Behind the mast of a vacuum gripper hang the ejector and a manifold. I need the arm that carries both from the mast's top.

Measure from the mast's rear face; the mast is 30 mm square tube and its top edge is the upper limit for the arm. A steel plate for the ejector will be welded to the arm's end, with its near face at 121 mm. The manifold, an aluminium block 30 mm wide, hangs against the arm's underside, 30 mm below the mast's top. It has two M6 threads, 12 mm deep, at 24 and 50 mm; the screws are M6 x 12 cap heads, 10 mm across, and go in from above. Together the parts weigh about 3 kg. Hirers' straps and hoses pass over the top, so no screw head should stand proud.

With 3 kg at 121 mm the bending moment is only 3.6 Nm. A 30 mm square tube with a 2.5 mm wall has about 2,100 mm³, so the stress is under 2 MPa and strength decides nothing. The section is chosen because it fills the 30 mm between the mast's top and the manifold, and because it is as wide as the mast, so that their sides run flush. The top and bottom walls butt against the mast's flat face. The side walls meet its rounded corners, of 5 mm radius, and leave a groove that opens from 0.7 mm at the wall's inside to 5 mm at its outside; the weld fills it.

It is sawn square to 121 mm from S355 tube. At 24 and 50 mm, 6.6 mm holes pass both walls, and the holes in the top wall are opened to 11 mm. The screws' 10 mm heads drop through and clamp the lower wall alone. So the tube isn't squeezed, nothing stands proud, and a 12 mm screw still has 9.5 mm in the manifold.

The model, in build123d:

```python
"""Top bracket."""

from collections import namedtuple
from math import radians, tan
from build123d import *

Drilling = namedtuple("Drilling", "at way d depth thread length point sink", defaults=(None, 0, 140, 0))
DOWN = (0, 0, -1)
Tube = namedtuple("Tube", "size wall radius")
MAST_TUBE = Tube(30, 2.5, 5)
MAST_HALF = MAST_TUBE.size / 2
BRACKET_L = 121
MANIFOLD_Y = 52
MANIFOLD_SCREW = 13
BRACKET_HOLES = [Drilling((MANIFOLD_Y - MAST_HALF + s * MANIFOLD_SCREW, 0, MAST_HALF), DOWN, d, depth)
                 for d, depth in ((6.6, MAST_TUBE.size + 1), (11, 4)) for s in (-1, 1)]  # the screws pass the top wall and clamp the lower one


def facing(at, way, across=None):
    """A place whose z axis points this way."""
    return Location(Plane(origin=at, x_dir=across, z_dir=way))


def slab(length, width, start, end, radius=0, at=(0, 0), mode=Mode.ADD, on=Plane.XY):
    with BuildSketch(on.offset(start)) as section:
        with Locations(at):
            RectangleRounded(length, width, radius) if radius else Rectangle(length, width)
    extrude(section.sketch, end - start, mode=mode)


def square_tube(tube, start, end):
    """A hollow section along x."""
    slab(tube.size, tube.size, start, end, tube.radius, on=Plane.YZ)
    slab(tube.size - 2 * tube.wall, tube.size - 2 * tube.wall, start, end, tube.radius - tube.wall, mode=Mode.SUBTRACT, on=Plane.YZ)


def drill(*holes):
    """Drilled, spot-faced and tapped holes, with the drill's point."""
    for h in holes:
        r = h.d / 2
        mouth = [(h.thread.d / 2, 0), (h.thread.d / 2, h.length), (r, h.length)] if h.thread else [(r, 0)]
        mouth = [(h.sink / 2, 0), (r, h.sink / 2 - r)] if h.sink else mouth
        with BuildSketch(Plane(facing(h.at, h.way) * Rot(90, 0, 0))) as half:
            Polygon((0, 0), *mouth, (r, h.depth), (0, h.depth + r * tan(radians(90 - h.point / 2))), align=None)
        revolve(half.sketch, Axis(h.at, h.way), mode=Mode.SUBTRACT)


with BuildPart() as bracket:
    square_tube(MAST_TUBE, 0, BRACKET_L)
    drill(*BRACKET_HOLES)

result = bracket.part
```
